- Spacer between the floor and the upper frame of a small spur gearbox; three per gearbox, 1500 a year.
- The two plates stand 16.5 mm apart. Each has a 6 mm hole, 2.5 mm deep, at every post.
- An M3 screw runs through post and frame into the floor.
- The posts alone set the frame sideways to the floor: shaft bearings in both plates must line up, and module 0.5 gears must keep their centres.
- The tips of a large gear pass 6 mm from the axis of two of the posts.
- Closed, dry housing.

Length and alignment both matter here, so one turned part does both jobs. The shoulders set the 16.5 mm gap. A spigot at each end, 5.97 mm across and 2 mm long, enters the plates' holes with 0.03 mm of play, which replaces separate dowels. The holes are 0.5 mm deeper than the spigots, so the shoulders always seat first.

The body is 9 mm across. That leaves 1.5 mm to the gear's tips; 12 mm would touch them. Around the 6 mm hole the shoulder still bears on 35 mm², and a screw force of 1 kN makes 28 MPa there, which 6061-T6 carries easily.

A 3.2 mm bore passes the M3 screw and leaves 1.4 mm of wall in the spigots. Both ends are alike, so the post can't be fitted the wrong way up.

CAD program (CadQuery, mm):

```python
"""Frame post. Its spigots set the frame to the base."""

import cadquery as cq

HOUSING_Z = 474
SPIGOT_H = 1.5
FRAME_Z = 492
FRAME_POST = (9, 6, 2)

(d, spigot, depth), length, bore = FRAME_POST, FRAME_Z - HOUSING_Z - SPIGOT_H, 3.2
fit = spigot / 2 - 0.015

spigots = (
    cq.Workplane("XY", origin=(0, 0, -depth))
    .circle(fit)
    .extrude(length + 2 * depth)
    .faces("<Z or >Z")
    .edges()
    .chamfer(0.3)
)
post = (
    cq.Workplane("XY")
    .circle(d / 2)
    .extrude(length)
    .union(spigots)
    .faces(">Z")
    .workplane(origin=(0, 0, 0))
    .hole(bore)
)

result = post
```
